At the rear of a servo motor an encoder needs shelter from coolant and chips to IP67, and its receptacle needs a seat. All sizes start from the cover's joint face and the motor axis. The bracket offers a 79.94 mm spigot, 5.7 mm of it past the joint, and M4 threads at (±31, 50) and (±25, -50) mm; a gasket 0.8 mm thick lies between. The bracket's joint face is a 95 mm round with a 74 × 112 mm rectangle, and a tongue 41 mm wide reaches 65.8 mm above the axis. The encoder is 48 mm across and ends 35.7 mm behind the joint, with a wire loop round it at 34 mm radius. The receptacle faces up, its axis 21.2 mm behind the joint and its seat 65.8 mm above the motor axis. It has a 28.6 mm body, M3 screws on a 29.4 mm square and an O-ring of 33 × 1.5 mm. Build 3,000 a year, at most 75 mm long.

A thin closed cup with a connector pad suits pressure die casting in A380; 3,000 a year carries the die, and one slide forms the receptacle's opening. The walls are about 3.2 mm, but 2.7 mm at the pad's sides and 2.5 mm at the inner end of the machined bore. The inside is 40 mm deep, which leaves 4.3 mm behind the encoder. At 39.5 mm inner radius, narrowing to 38.3, the wire loop runs free.

The room inside the pad is stepped: 35.6 mm wide below and 23 mm wide at its crown. The shoulders leave 8.4 mm of metal under the M3 screws, so their holes stay blind and cannot leak. A face groove 1.2 mm deep squeezes the O-ring by a fifth.

The joint face, the 80 mm bore and the receptacle's seat with its groove are machined after casting, and the screw holes are drilled. The screw pattern, narrower below, lets the cover go on one way only. Five fins on each side add cooling surface.

The model, in CadQuery:

```python
"""Encoder cover."""

import math
import cadquery as cq

DRAFT = 1.2
DIE_CAST_STOCK = 0.5
FACE_CORD, FACE_GROOVE = 1.5, (2, 1.2)  # O-rings under the receptacles; width and depth of their grooves
GASKET_GAP = 0.8
FLANGE_T = 18
FRAME_L = 190
FRAME_END = FLANGE_T + FRAME_L
SEAT_END = 59
COVER_SPIGOT_D = 80
COVER_SPIGOT_L = 6.5
COVER_AT = FRAME_END + SEAT_END
COVER_FACE = COVER_AT + GASKET_GAP
COVER_L, COVER_R, COVER_WALL, COVER_FLANGE, COVER_FLANGE_R, COVER_FLANGE_T = 43.2, 42.7, 3.2, (74, 112), 47.5, 5.5
COVER_PAD_W, COVER_PAD_TOP = 41, 65.8
COVER_SCREWS = [(31, 50), (-31, 50), (-25, -50), (25, -50)]  # the lower two stand closer, so that the cover fits one way only
COVER_FINS, COVER_FIN_PITCH, COVER_FIN_T, COVER_FIN_TIP = 5, 9, 4, 47
COVER_RIBS, COVER_RIB_TIP = (34, 43, 52), 45
CHANNEL, CHANNEL_CROWN = (35.6, 57.4), (23, 61.8)  # width and top of the room inside the pad, whose shoulders take the receptacle's screws
SIGNAL = dict(at=289, holes=29.4, ring=33)
COVER_HOLE, RECEPTACLE_THREAD = 29.6, 6
PITCH = {3: 0.5, 4: 0.7, 5: 0.8, 8: 1.25, 10: 1.5}


def square_of(width):
    return [(x * width / 2, y * width / 2) for x, y in ((1, 1), (-1, 1), (-1, -1), (1, -1))]


def slab(x0, x1, y0, y1, radius, height, taper):
    """A drafted block with round corners, standing on the cast joint face."""
    outline = cq.Sketch().rect(x1 - x0, y1 - y0).vertices().fillet(radius)
    return (
        cq.Workplane("XY", origin=((x0 + x1) / 2, (y0 + y1) / 2, -DIE_CAST_STOCK))
        .placeSketch(outline)
        .extrude(height, taper=taper)
    )


def is_root(edge):
    """Whether a feature meets the round body along this edge."""
    c = edge.Center()
    return 0.01 < c.z < COVER_L - 0.01 and math.hypot(c.x, c.y) < COVER_R


def drill_depth(d, thread):
    return thread + 1.6 * PITCH[d]


def blind_thread(d, thread):
    """What drill and tap take out below y = 0: the thread at its major diameter, the core hole and its point."""
    core, depth = (d - PITCH[d]) / 2, drill_depth(d, thread)
    return (
        cq.Workplane("XY")
        .polyline([(0, 0), (d / 2, 0), (d / 2, -thread), (core, -thread), (core, -depth), (0, -depth - core / math.tan(math.radians(70)))])
        .close()
        .revolve(360, (0, 0), (0, 1))
    )


def cover_flange():
    """The flange of the encoder cover: a round, and a rectangle whose corners take the screws."""
    r = 3
    x, y = COVER_FLANGE[0] / 2, COVER_FLANGE[1] / 2
    # the fillets between the round and the rectangle's sides
    fillet_y = math.sqrt((COVER_FLANGE_R + r) ** 2 - (x + r) ** 2)
    k = COVER_FLANGE_R / (COVER_FLANGE_R + r)
    round_x, round_y = (x + r) * k, fillet_y * k
    return (
        cq.Workplane("XY", origin=(0, 0, -DIE_CAST_STOCK))
        .moveTo(x, fillet_y)
        .lineTo(x, y - r)
        .tangentArcPoint((x - r, y), relative=False)
        .lineTo(-x + r, y)
        .tangentArcPoint((-x, y - r), relative=False)
        .lineTo(-x, fillet_y)
        .tangentArcPoint((-round_x, round_y), relative=False)
        .threePointArc((-COVER_FLANGE_R, 0), (-round_x, -round_y))
        .tangentArcPoint((-x, -fillet_y), relative=False)
        .lineTo(-x, -y + r)
        .tangentArcPoint((-x + r, -y), relative=False)
        .lineTo(x - r, -y)
        .tangentArcPoint((x, -y + r), relative=False)
        .lineTo(x, -fillet_y)
        .tangentArcPoint((round_x, -round_y), relative=False)
        .threePointArc((COVER_FLANGE_R, 0), (round_x, round_y))
        .tangentArcPoint((x, fillet_y), relative=False)
        .close()
        .extrude(COVER_FLANGE_T + DIE_CAST_STOCK, taper=2)
    )


COVER_BORE = [(COVER_SPIGOT_D / 2 + 0.6, 0), (COVER_SPIGOT_D / 2, 1), (COVER_SPIGOT_D / 2, COVER_SPIGOT_L + 0.5), (COVER_SPIGOT_D / 2 - 1.5, COVER_SPIGOT_L + 2)]
SIGNAL_Z = SIGNAL["at"] - COVER_FACE
SIGNAL_SEATS = [(x, SIGNAL_Z + z) for x, z in square_of(SIGNAL["holes"])]


def cover_room():
    inner = COVER_R - COVER_WALL
    room = (
        cq.Workplane("XZ")
        .polyline([(0, -DIE_CAST_STOCK), (inner, -DIE_CAST_STOCK), (inner - 1.2, COVER_L - COVER_WALL), (0, COVER_L - COVER_WALL)])
        .close()
        .revolve(360, (0, 0), (0, 1))
        .faces(">Z")
        .edges()
        .fillet(1.5)
    )
    for width, top in (CHANNEL, CHANNEL_CROWN):
        channel = slab(-width / 2, width / 2, 0, top, 1.8, COVER_L - COVER_WALL + DIE_CAST_STOCK, 1.3)
        room = room.union(channel.faces(">Z").edges().fillet(0.7))
    return room


def cover_opening():
    return (
        cq.Workplane("XZ", origin=(0, COVER_PAD_TOP + 2, SIGNAL_Z))
        .circle(COVER_HOLE / 2 + 0.5)
        .extrude(COVER_PAD_TOP - CHANNEL[1] + 4, taper=3)
    )


def cover_casting():
    """The encoder cover as cast, Z toward its closed end; a slide forms the connector's opening."""
    height = COVER_L + DIE_CAST_STOCK
    fin = slab(COVER_R - 10, COVER_FIN_TIP, -COVER_FIN_T / 2, COVER_FIN_T / 2, 1.7, height, 1)
    rib = slab(COVER_R - 10, COVER_RIB_TIP, -1.7, 1.7, 1.4, height, 1)
    pad = slab(-COVER_PAD_W / 2, COVER_PAD_W / 2, 0, COVER_PAD_TOP + 1.4, 1.5, height, DRAFT)

    body = cq.Workplane("XY", origin=(0, 0, -DIE_CAST_STOCK)).circle(COVER_R).extrude(height, taper=DRAFT).union(pad)
    body = body.edges().filter(lambda e: is_root(e) and abs(e.Center().x) < 23).fillet(2.5)

    for side in (0, 180):
        for k in range(COVER_FINS):
            y = (k - COVER_FINS // 2) * COVER_FIN_PITCH
            body = body.union(fin.translate((0, y, 0)).rotate((0, 0, 0), (0, 0, 1), side))
        for way in (1, -1):
            for angle in COVER_RIBS:
                body = body.union(rib.rotate((0, 0, 0), (0, 0, 1), side + way * angle))
    # fins and ribs stand outside the pad's own fillets
    body = body.edges().filter(lambda e: is_root(e) and abs(e.Center().x) > 23).fillet(0.8)

    return body.union(cover_flange()).cut(cover_room()).cut(cover_opening())


# joint face and bore for the spigot
turned = (
    cq.Workplane("XZ")
    .polyline([(0, -2), (80, -2), (80, 0), *COVER_BORE, (0, COVER_BORE[-1][1])])
    .close()
    .revolve(360, (0, 0), (0, 1))
)
screw_holes = cq.Workplane("XY").pushPoints(COVER_SCREWS).circle(4.5 / 2).extrude(FLANGE_T)

# the receptacle's seat on the pad, with the groove for its O-ring
seat = (
    cq.Workplane("XY")
    .box(2 * COVER_L, 5, 2 * COVER_L, centered=(True, False, True))
    .translate((0, COVER_PAD_TOP, SIGNAL_Z))
)
groove_d = SIGNAL["ring"] + FACE_CORD
groove = (
    cq.Workplane("XZ", origin=(0, COVER_PAD_TOP, SIGNAL_Z))
    .circle((groove_d + FACE_GROOVE[0]) / 2)
    .circle((groove_d - FACE_GROOVE[0]) / 2)
    .extrude(FACE_GROOVE[1])
)

part = cover_casting().cut(turned).cut(screw_holes).cut(seat).cut(groove)
for x, z in SIGNAL_SEATS:
    part = part.cut(blind_thread(3, RECEPTACLE_THREAD).translate((x, COVER_PAD_TOP, z)))

result = part
```
